- Function: outer half of the cover on a humanoid's right forearm. It also shields the outside of the elbow.
- Datum: elbow axis and forearm centreline; x outward from the body, z up along the straight arm; mm.
- Forearm link: its face at the elbow lies at x = 37, with leads on it out to 39.1. Lower down it is a plate from x = 15 to 21.
- Screws: two 2.9 mm tapping screws come outward through that plate on the centreline, at z = −66 and −86, and stand out 6.
- Inner cover: meets this part at x = 0.
- Wrist: a 42 mm drive ends at z = −152, where the hand begins to turn.
- Upper arm: the elbow folds forward by 135°. The upper arm's elbow housing is 68 in diameter around the axis and stays inside x = 20. With the arm straight, the upper arm's outer cover starts at z = 39 and reaches x = 41.1 near z = 55, on the centreline.
- Load: knocks only. 100 needed a year.

The elbow's leads lie on the outside of the link, where a fall would hit them first. I let the cover run on past the elbow as a shield, up to z = 56. Beside the joint only the skin beyond x = 41 remains, which leaves about 2 mm over the leads.

The shield's tip also overlaps the upper arm's cover. With the arm straight, its edge lies behind the centreline, where that cover reaches just over x = 40.8. An edge at x = 41 would leave less than 0.2 mm, which print tolerance and paint use up, so the two would rub. Above z = 39 the edge is therefore cut back to x = 42, which leaves about 1 mm.

Inside x = 41 the cover starts 18 mm below the axis, and a 71 mm circle around the axis is cut out. That clears the 68 mm housing by 1.5 mm. The front is also cut back at 22.3°, about half of the 45° left between the folded limbs.

Two 12 mm bosses stand on the link plate, with 2.4 mm pilot holes 7.5 mm deep for 6 mm of screw. No screw shows from outside. The cover tapers to 52 mm at the wrist and ends at z = −151, 1 mm before the hand.

PA12, powder printed with a 2.5 mm wall and painted, suits this shape at 100 a year.

The model, in FreeCAD:

```python
"""Forearm outer right. Drawn as the left one, with x outward, then mirrored: in the result outward is -x. Origin and z are the brief's."""

import math
import FreeCAD as App
import Part
from FreeCAD import Vector

WALL = 2.5
STOUT_PILLAR = 12
PILOT_HOLE = 2.4
FORE_WEB = (15, 21)
FORE_PILLARS = [(0, -66), (0, -86)]
GROOVE = (1.4, 0.7)  # the shells' seams and creases: width, depth
ELBOW_R = 34
CREASE = 22.3
BRACER = [(-56, 8, 26, -8, 45, 3, 0), (-45, -8, 34, -16, 48, 3, 0), (-24, -22, 40, -28, 50, 3, 0), (5, -29, 44, -38, 51, 3, 0), (42, -31, 43, -38, 49, 2.8, 0), (82, -30, 35, -33, 39, 2.5, 0), (120, -27, 28, -27, 29, 2.2, 0), (151, -26, 26, -26, 26, 2, 0)]
BRACER_X, BRACER_FROM, WRIST_RING = 41, 18, -146
BRACER_TIP = (39, 42)  # from this height up, the shield's edge lies at this x, clear of the upper arm's cover
BRACER_CREASE = [(-8, -144), (-4, -112), (-3.5, -69), (-1, -37), (0, -9)]  # from half behind
BRACER_SEAM = [(-26, -46), (-12, -52), (7, -53), (23, -40), (35, -10)]  # from behind
X = Vector(1, 0, 0)
Y = Vector(0, 1, 0)
Z = Vector(0, 0, 1)
ALONG_X = App.Rotation(Y, Z, X)
FRONT_VIEW = App.Rotation(X, 90)  # its own z points forward
HALF_BEHIND = App.Rotation(Z, 45) * ALONG_X


def polar(radius, angle):
    return radius * math.cos(math.radians(angle)), radius * math.sin(math.radians(angle))


def prism(face, start, end, view):
    """Turns a face drawn in XY to a view and extrudes it from start to end along the view's own z."""
    along = view.multVec(Z)
    placed = face.transformed(App.Placement(along * start, view).toMatrix())
    return placed.extrude(along * (end - start))


def spline(points, first, last):
    """A cubic curve through points at even parameters, with the given derivatives at its ends."""
    end = len(points) - 1
    slopes = [first, *((points[k + 1] - points[k - 1]) * 0.5 for k in range(1, end)), last]
    for _ in range(40):
        for k in range(1, end):
            slopes[k] = ((points[k + 1] - points[k - 1]) * 3 - slopes[k - 1] - slopes[k + 1]) * 0.25
    poles = [points[0], points[0] + first * (1 / 3)]
    poles += [points[k] * 2 - points[k + 1] + (slopes[k] * 2 + slopes[k + 1]) * (1 / 3) for k in range(1, end)]
    poles += [points[end] - last * (1 / 3), points[end]]
    curve = Part.BSplineCurve()
    curve.buildFromPolesMultsKnots(poles, [4] + [1] * (end - 1) + [4], [float(k) for k in range(end + 1)], False, 3)
    return curve.toShape()


def section(x, y0, y1, z1, n, mid):
    """The outer half's outline at x below the elbow: y0 to y1 wide at mid, and out to z1. n: 2 an ellipse, 3 full, 6 nearly square."""
    y, half, high = (y0 + y1) / 2, (y1 - y0) / 2, z1 - mid
    turns = [k * math.pi / 200 for k in range(201)]
    rise = [abs(math.sin(t)) ** (2 / n) if 0 < k < 200 else 0 for k, t in enumerate(turns)]
    fine = [Vector(mid + high * r, y + half * math.copysign(abs(math.cos(t)) ** (2 / n), math.cos(t)), -x) for t, r in zip(turns, rise)]
    run = [0]
    for p, q in zip(fine, fine[1:]):
        run.append(run[-1] + (q - p).Length)
    points = [fine[0]]
    for k in range(1, 12):
        s = run[-1] * k / 12
        i = max(j for j in range(200) if run[j] <= s)
        points.append(fine[i] + (fine[i + 1] - fine[i]) * ((s - run[i]) / (run[i + 1] - run[i])))
    points.append(fine[-1])
    way = X * (run[-1] / 12)
    return Part.Wire([spline(points, way, way * -1), Part.makeLine(fine[-1], fine[0])])


def even(rows):
    """Rows at even steps, on curves that pass through the given ones and never overshoot them."""
    steps = [math.hypot(b[0] - a[0], max(abs(v - u) for u, v in zip(a[1:5], b[1:5]))) for a, b in zip(rows, rows[1:])]
    rates = [[(v - u) / h for u, v in zip(a, b)] for a, b, h in zip(rows, rows[1:], steps)]
    slopes = [rates[0], *([2 * p * q / (p + q) if p * q > 0 else 0 for p, q in zip(a, b)] for a, b in zip(rates, rates[1:])), rates[-1]]
    out, count = [], min(max(round(sum(steps) / 15), 8), 24)
    for i in range(count):
        s, k = i * sum(steps) / (count - 1), 0
        while k < len(steps) - 1 and s > steps[k]:
            s, k = s - steps[k], k + 1
        t, h = s / steps[k], steps[k]
        out.append([(1 + 2 * t) * (1 - t) ** 2 * a + t * (1 - t) ** 2 * h * p + t * t * (3 - 2 * t) * b + t * t * (t - 1) * h * q for a, b, p, q in zip(rows[k], rows[k + 1], slopes[k], slopes[k + 1])])
    return out


def body(rows, wall=0.0):
    """A smooth solid through the outer half of rows. With wall: the room inside it, which runs past open ends."""
    if wall:
        near = [(rows[max(k - 1, 0)], rows[min(k + 1, len(rows) - 1)]) for k in range(len(rows))]
        rows = [(r[0], *(r[i] + wall * math.hypot(1, (b[i] - a[i]) / (b[0] - a[0])) * (1 if i % 2 else -1) for i in range(1, 5)), *r[5:]) for r, (a, b) in zip(rows, near)]
    past = 1 if wall else 0
    first, last = (rows[0][0] - past, *rows[0][1:]), (rows[-1][0] + past, *rows[-1][1:])
    rows = even([first, *rows[1:-1], last])
    return Part.makeLoft([section(x, y0, y1, z1, n, mid - past) for x, y0, y1, z0, z1, n, mid in rows], True, False, False, 8)


def stripe(points):
    """A groove's face along points."""
    spots = [Vector(u, v, 0) for u, v in points]
    across = [(spots[min(k + 1, len(spots) - 1)] - spots[max(k - 1, 0)]).normalize().cross(Z) * (GROOVE[0] / 2) for k in range(len(spots))]
    left = [spot + step for spot, step in zip(spots, across)]
    right = [spot - step for spot, step in zip(spots, across)]
    sides = []
    for side in (left, right):
        curve = Part.BSplineCurve()
        curve.interpolate(side)
        sides.append(curve.toShape())
    return Part.Face(Part.Wire([sides[0], Part.makeLine(left[-1], right[-1]), sides[1], Part.makeLine(right[0], left[0])]))


def pillars(start, end, diameter):
    return [Part.makeCylinder(diameter / 2, end - start, Vector(FORE_WEB[1] + start, y, z), X) for y, z in FORE_PILLARS]


def crease(wall=0.0):
    """What the forearm gives up on its front so that the elbow folds."""
    y, z = polar(200, 90 + CREASE)
    shift = wall / math.cos(math.radians(CREASE))
    corners = [(shift, 0), (y + shift, -z), (-200, -z), (-200, 0), (shift, 0)]
    face = Part.Face(Part.makePolygon([Vector(-60, u, v) for u, v in corners]))
    return face.extrude(X * (BRACER_X + wall + 60))


def bracer_body(wall=0.0):
    return body(BRACER, wall).cut(crease(wall))


def make_forearm_outer_left():
    room = bracer_body(WALL).cut(pillars(0, 80, STOUT_PILLAR))
    shell = bracer_body().cut(room)
    shell = shell.cut(pillars(-1, 7.5, PILOT_HOLE))

    # grooves cut the skin down to a core
    core = bracer_body(GROOVE[1])
    for groove in (
        prism(stripe(BRACER_CREASE), 0, 60, HALF_BEHIND),
        prism(stripe(BRACER_SEAM), -20, -60, FRONT_VIEW),
        Part.makeCylinder(40, GROOVE[0], Vector(0, 0, WRIST_RING - GROOVE[0])),
    ):
        shell = shell.cut(groove.cut(core))

    disc = Part.Face(Part.Wire(Part.makeCircle(ELBOW_R + 1.5)))
    elbow = prism(disc, -60, BRACER_X, ALONG_X)
    elbow = elbow.fuse(Part.makeBox(BRACER_X + 60, 160, 80 + BRACER_FROM, Vector(-60, -80, -BRACER_FROM))).removeSplitter()
    shell = shell.cut(elbow)
    shell = shell.cut(Part.makeBox(BRACER_TIP[1], 160, 80 - BRACER_TIP[0], Vector(0, -80, BRACER_TIP[0])))
    return shell.removeSplitter()


piece = make_forearm_outer_left()

result = piece.mirror(Vector(0, 0, 0), X)
Part.show(result)
```
